A camera quadcopter of up to 2.8 kg stands on four of these, splayed 31° from upright, and dealers must be able to change one alone. At the top a clamp with a 6 mm round seat holds it, with its floor 9 mm and its mouth 34 mm down the leg from the frame's underside; at the bottom another 6 mm seat has its floor 5 mm short of the skid's axis, which lies 193.1 mm down the same line. Each foot carries 7 N standing, and should bear its quarter of a 10 cm drop onto grass or gravel, with the foot free to slide outward. The maker needs 4,000 a year.

With round seats at both ends, the leg can be a plain length of tube: 6 mm outside, 4 mm inside and 179.1 mm long, sawn square from carbon-epoxy tube with its fibres mainly lengthwise. It has no holes or bonded ends, so it slides out once the clamps are slack and the skid is off.

The worst bending is at the upper clamp's mouth, 82 mm sideways from the skid. Standing, 7 N × 82 mm on 17 mm³ gives 34 MPa, about a thirtieth of what the tube bears.

The drop decides the material. In phenolic laminate the leg would give about 1 mm per newton, so the foot would see some 45 N and the leg 217 MPa, about twice that laminate's strength. A solid rod of it would be only a quarter stronger for 1.8 times the mass. Carbon-epoxy, at about 100 GPa, gives only 0.07 mm per newton, so the foot sees some 147 N and the leg 147 N × 82 mm / 17 mm³ = 710 MPa, of the 1,000 MPa or so that such tube bears. The drop is met.

The part in CadQuery (millimetres):

```python
"""Leg. z runs up the leg from its lower end, which lies 5 mm short of the skid's axis."""

import math
import cadquery as cq

PLATE_T = 1.5
GAP = 22  # between the two frame plates
ARM_Z = 188  # arm tubes' axes above the floor
FLOOR_Z = ARM_Z - GAP / 2
BELLY_Z = FLOOR_Z - PLATE_T
ROD_D, ROD_WALL = 6, 1  # carbon-epoxy tube, its fibres mainly lengthwise
SPLAY = 31
FOAM_D = 20
SKID_Z = FOAM_D / 2
TEE_FLOOR = 5
YOKE_SOCKET = (6, 9, 34)
LEG_SPAN = (BELLY_Z - SKID_Z) / math.cos(math.radians(SPLAY))
LEG_L = LEG_SPAN - TEE_FLOOR - YOKE_SOCKET[1]
d = ROD_D
bore = ROD_D - 2 * ROD_WALL
length = LEG_L

result = cq.Workplane("XY").circle(d / 2).circle(bore / 2).extrude(length)
```
